Design the output flange of a palletizing robot's wrist. Grippers bolt to it to ISO 9409-1-125-6-M10: six M10 on a 125 circle, 80 mm pilot bore, 160 mm spigot. We also want two 10 mm dowels on that circle, at 90° and 270°.

Heights are from the tool face. The reducer's output face is at 35, 130 mm across, with eight M8 threads on a 108 circle at 21°, 39°, 141°, 159° and their opposites. At radius 45 and 75° it has an 8 mm grease outlet, which must be reachable from the side; an O-ring in the reducer's face seals round it.

The wrist casting's underside is at 40. It is 224 mm across, with a 194 mm opening round the reducer; cement dust must not drift in. A fixed plastic guard surrounds the flange, so stay within 224 mm; the rim is reached through a 16 mm hole in the guard, at 0° and 22 mm up.

It carries 180 kg and turns with 940 N m at peak. At its zero, a gauge with two 10 mm pins must enter the flange and the wrist casting, whose hole is at 0°, 54 mm up. One for each of 400 robots a year.

Everything that matters is concentric, so it is a turning job: C45 in two chuckings, with the holes drilled afterwards. C45 gives the M10 threads and dowel holes a long life under gripper changes.

A lip 3 mm high round the 130 mm recess centres it on the reducer. Eight M8 screws pass through from the tool face, their heads sunk 10 mm so that the gripper lies flat. At 54 mm radius they share 940 / (8 × 0.054) = 2.2 kN each, which friction holds. Turned 21° from the nearest M10 threads, their counterbores leave 10.6 mm of steel between.

The rim is 216 mm across. It overlaps the 194 mm opening and runs 2 mm below the casting, which makes dust's way in long and narrow.

The grease way runs radially at 75°, midway between a screw and a dowel, to a plugged M10 thread in the rim. It lies 22 mm up, so a 75° turn of the flange brings it to the guard's hole. A 10 mm reamed hole in the rim, at 0° and the same height, takes the gauge's lower pin.

The part in build123d (millimetres):

```python
"""Tool flange."""

from collections import namedtuple
from math import acos, cos, radians, sin, tan
from build123d import *

ZERO_D, ZERO_DEPTH = 10, 14  # the reamed hole for the gauge's lower pin; the upper one enters the wrist casting
CLEARANCE = {3: 3.4, 4: 4.5, 5: 5.5, 6: 6.6, 8: 9, 10: 11, 12: 13.5, 14: 15.5, 16: 17.5, 20: 23}
COUNTERBORE = {8: 14.5, 12: 20, 16: 26}
Dowel = namedtuple("Dowel", "d length pressed land")
TOOL_DOWEL = Dowel(10, 28, 14, 1.8)
FLANGE_D, FLANGE_THICK = 216, 35
TOOL_CIRCLE, TOOL_PILOT, TOOL_PILOT_DEPTH, TOOL_SPIGOT_D, TOOL_SPIGOT = 125, 80, 10, 160, 8  # ISO 9409-1-125-6-M10
TOOL_BORE, FLANGE_PORT_HEIGHT = 50, 22
Reducer = namedtuple("Reducer", "carrier body flange pilot flange_from flange_to length case_circle case_count case_screw out_circle out_angles out_screw bore ratio seal port")
WRIST_REDUCER = Reducer(130, 152, 189, 146, 22, 44, 85, 172, 12, 8, 108, (21, 39, 141, 159, 201, 219, 321, 339), 8, 24, 41, (125, 140, 8), (45, 75))
PORT_D = 8
DOWN = (Align.CENTER, Align.CENTER, Align.MAX)
FLIP = Rot(180, 0, 0)


def facing(at, out, x=None):
    """A place whose Z points out of a face."""
    return Plane(origin=at, z_dir=out, x_dir=x).location


def polar(radius, angle):
    return radius * cos(radians(angle)), radius * sin(radians(angle))


def ring(at, circle, angles):
    """Places on a bolt circle: at the given angles, or so many evenly spaced."""
    angles = [(k + 0.5) * 360 / angles for k in range(angles)] if isinstance(angles, int) else angles
    return [at * Pos(*polar(circle / 2, a)) for a in angles]


def joined(runs):
    """A face from corners in turn, each one point or the three points of an arc."""
    edges = []
    for run, following in zip(runs, runs[1:] + runs[:1]):
        if len(run) == 3:
            edges.append(Edge.make_three_point_arc(*run))
        if (following[0] - run[-1]).length > 1e-6:
            edges.append(Edge.make_line(run[-1], following[0]))
    face = Face(Wire(edges))
    return face if face.normal_at().Z > 0 else -face


def outline(corners):
    """A face from corners (x, y) or (x, y, radius)."""
    points, runs = [Vector(*c[:2]) for c in corners], []
    for k, (corner, point) in enumerate(zip(corners, points)):
        if not any(corner[2:]):
            runs.append([point])
            continue
        back, on = (points[k - 1] - point).normalized(), (points[(k + 1) % len(points)] - point).normalized()
        half, radius = acos(back.dot(on)) / 2, corner[2]
        runs.append([point + back * radius / tan(half), point + (back + on).normalized() * radius * (1 / sin(half) - 1), point + on * radius / tan(half)])
    return joined(runs)


def turned(profile):
    """A solid of revolution about Z, from corners (radius, z) or (radius, z, rounding)."""
    with BuildPart() as part:
        revolve(Plane.XZ * outline(profile), Axis.Z)
    return part.part


Holes = namedtuple("Holes", "places d depth kind")


def drill(*sets):
    """Cuts sets of holes in the part being built."""
    for holes in sets:
        with Locations(*holes.places):
            Cylinder(holes.d / 2, holes.depth, align=DOWN, mode=Mode.SUBTRACT)
            if holes.kind == "point":
                add(turned([(0, -holes.depth), (0, -holes.depth - 0.3 * holes.d), (holes.d / 2, -holes.depth)]), mode=Mode.SUBTRACT)


def radial(radius, angle, height):
    """A place on a drum about Z, looking outward."""
    return Rot(0, 0, angle) * facing((radius, 0, height), (1, 0, 0))


def zero_hole(place, depth=ZERO_DEPTH):
    return Holes([place], ZERO_D, depth, "ream")


SLIP = 0.02  # a sliding fit takes this off the shaft's radius
TOOL_FLANGE_PROFILE = [(TOOL_PILOT / 2 + 1, 0), (TOOL_SPIGOT_D / 2 - 1, 0), (TOOL_SPIGOT_D / 2 - SLIP, 1), (TOOL_SPIGOT_D / 2 - SLIP, TOOL_SPIGOT),
                       (FLANGE_D / 2 - 2, TOOL_SPIGOT), (FLANGE_D / 2, TOOL_SPIGOT + 2), (FLANGE_D / 2, FLANGE_THICK + 2), (FLANGE_D / 2 - 1, FLANGE_THICK + 3),
                       (WRIST_REDUCER.carrier / 2 + 0.5, FLANGE_THICK + 3), (WRIST_REDUCER.carrier / 2, FLANGE_THICK + 2.5), (WRIST_REDUCER.carrier / 2, FLANGE_THICK),
                       (TOOL_BORE / 2, FLANGE_THICK), (TOOL_BORE / 2, TOOL_PILOT_DEPTH), (TOOL_PILOT / 2, TOOL_PILOT_DEPTH), (TOOL_PILOT / 2, 1)]
TOOL_SCREWS, TOOL_DOWELS = ring(FLIP, TOOL_CIRCLE, range(0, 360, 60)), ring(FLIP, TOOL_CIRCLE, (90, 270))
FLANGE_SCREWS = ring(FLIP, WRIST_REDUCER.out_circle, WRIST_REDUCER.out_angles)
TOOL_FLANGE_HOLES = [Holes(TOOL_SCREWS, 10, 17, "tap"), Holes(TOOL_DOWELS, TOOL_DOWEL.d, TOOL_DOWEL.pressed + 2, "ream"),
                     Holes(FLANGE_SCREWS, CLEARANCE[8], FLANGE_THICK, "drill"), Holes(FLANGE_SCREWS, COUNTERBORE[8], 10, "flat")]
FLANGE_PORT = radial(FLANGE_D / 2, WRIST_REDUCER.port[1], FLANGE_PORT_HEIGHT)
FLANGE_SIDE_HOLES = [Holes([FLANGE_PORT], 8.5, FLANGE_D / 2 - WRIST_REDUCER.port[0] + 5, "point"), Holes([FLANGE_PORT], 10, 16, "tap"),
                     Holes([Pos(*polar(*WRIST_REDUCER.port), FLANGE_THICK)], PORT_D, FLANGE_THICK - FLANGE_PORT_HEIGHT, "point"),
                     zero_hole(radial(FLANGE_D / 2, 0, FLANGE_PORT_HEIGHT))]
blank = turned(TOOL_FLANGE_PROFILE)
holes = TOOL_FLANGE_HOLES + FLANGE_SIDE_HOLES

with BuildPart() as part:
    add(blank)
    drill(*holes)

result = part.part
```
